This is the piece of a 240 V breaker that the user grips to switch it, and it swings 18 degrees either way with a live steel yoke beneath it. Measured from the pivot, the yoke's web is 1.5 mm thick with its top at 30 mm and runs from 6 mm on one side of the centre line to 8.8 mm on the other, with spring hooks coming over it 7.95 mm either side of the middle plane; above it the cover has a track of 36.1 mm radius, 19.7 mm wide, and a slot that is 30.7 x 13.9 mm at its narrowest. The slot must stay closed at both ends of the swing, a hand may push with 100 N, and 50,000 are made a year.

The user's safety asks for insulation from grip to yoke, so grip, shield and hub are one BMC moulding with no metal insert.

- **Shield:** an arc of 35.8 mm radius, 19 mm wide, reaches 49.5° to each side. With the handle at either end of its swing it still laps the slot's edge by more than 3 mm. It is 2.2 mm thick in the middle and thins toward its ends.
- **Hub:** two feet straddle the yoke's web with 0.05 mm of play at each edge and a lead-in, so the handle pushes on from above without a fastener. The cover keeps it there. Side recesses clear the spring hooks.
- **Grip:** 13.2 x 6.5 mm, which leaves 0.35 mm to each side of the slot. It ends 49 mm from the pivot. At the shield, 100 N x 13.2 mm gives about 14 MPa.

The mould parts in the middle plane, and everything drafts away from it by 0.6°.

The part in CadQuery (millimetres):

```python
"""Handle."""

from math import cos, radians, sin, sqrt, tan
import cadquery as cq

DRAFT = 0.6
SHEET = 1.5
YOKE_TOP = 30
YOKE_X = (-6, 8.8)
HOOK = (7.7, 31)
SHIELD_R, SHIELD_T, SHIELD_W, SHIELD_ARC, GRIP_R, GRIP_W, GRIP_T = 35.8, 2.2, 19, 49.5, 49, 13.2, 6.5
MAIN_SPRING_Z = 7.95


def turned(point, angle, origin=(0, 0)):
    """A point of a piece that stands at origin, turned by angle."""
    c, s = cos(radians(angle)), sin(radians(angle))
    return origin[0] + c * point[0] - s * point[1], origin[1] + s * point[0] + c * point[1]


inner, rear, front, foot = SHIELD_R - SHIELD_T, YOKE_X[0] - 0.05, YOKE_X[1] + 0.05, YOKE_TOP - SHEET - 0.7

# the shield thins toward its ends
arc = radians(SHIELD_ARC)
end = sqrt(SHIELD_R**2 - (SHIELD_T * sin(arc)) ** 2) - SHIELD_T * cos(arc)
shield = (
    cq.Workplane("XY")
    .moveTo(*turned((0, SHIELD_R), -SHIELD_ARC))
    .threePointArc((0, SHIELD_R), turned((0, SHIELD_R), SHIELD_ARC))
    .lineTo(*turned((0, end), SHIELD_ARC))
    .threePointArc((0, inner), turned((0, end), -SHIELD_ARC))
    .close()
    .extrude(SHIELD_W / 2, taper=DRAFT)
    .mirror("XY", union=True)
)

# the hub straddles the yoke's web, with a lead-in at each side
hub_points = [
    (rear - 2.5, foot), (rear - 0.7, foot), (rear, foot + 1), (rear, YOKE_TOP), (front, YOKE_TOP),
    (front + 0.8, foot), (front + 2.5, foot), (front + 2.5, inner - 0.5), (0, inner + 1), (rear - 2.5, inner),
]
hub_upper = cq.Workplane("XY").polyline(hub_points).close().extrude(SHIELD_W / 2, taper=DRAFT)

# the lower half keeps sharp corners in the slot
hub_wire = cq.Wire.makePolygon([cq.Vector(x, y, 0) for x, y in hub_points], close=True)
hub_end = hub_wire.offset2D(-SHIELD_W / 2 * tan(radians(DRAFT)), "intersection")[0]
hub_end = hub_end.translate(cq.Vector(0, 0, -SHIELD_W / 2))
hub_lower = cq.Workplane(obj=cq.Solid.makeLoft([hub_wire, hub_end], True))

# grip
grip = (
    cq.Workplane("XY")
    .moveTo(-GRIP_T / 2, inner)
    .lineTo(GRIP_T / 2, inner)
    .lineTo(GRIP_T / 2, GRIP_R - 1.5)
    .tangentArcPoint((-1.5, 1.5))
    .lineTo(-GRIP_T / 2 + 1.5, GRIP_R)
    .tangentArcPoint((-1.5, -1.5))
    .close()
    .extrude(GRIP_W / 2, taper=DRAFT)
    .mirror("XY", union=True)
)

# room for the springs' hooks
hook_room = (
    cq.Workplane("XY", origin=(HOOK[0], HOOK[1] - 3, -SHIELD_W / 2))
    .rect(10, 8)
    .extrude(SHIELD_W / 2 - (MAIN_SPRING_Z - 1.4), taper=DRAFT)
)

result = (
    shield.union(hub_upper)
    .union(hub_lower)
    .union(grip)
    .cut(hook_room)
    .cut(hook_room.mirror("XY"))
)
```
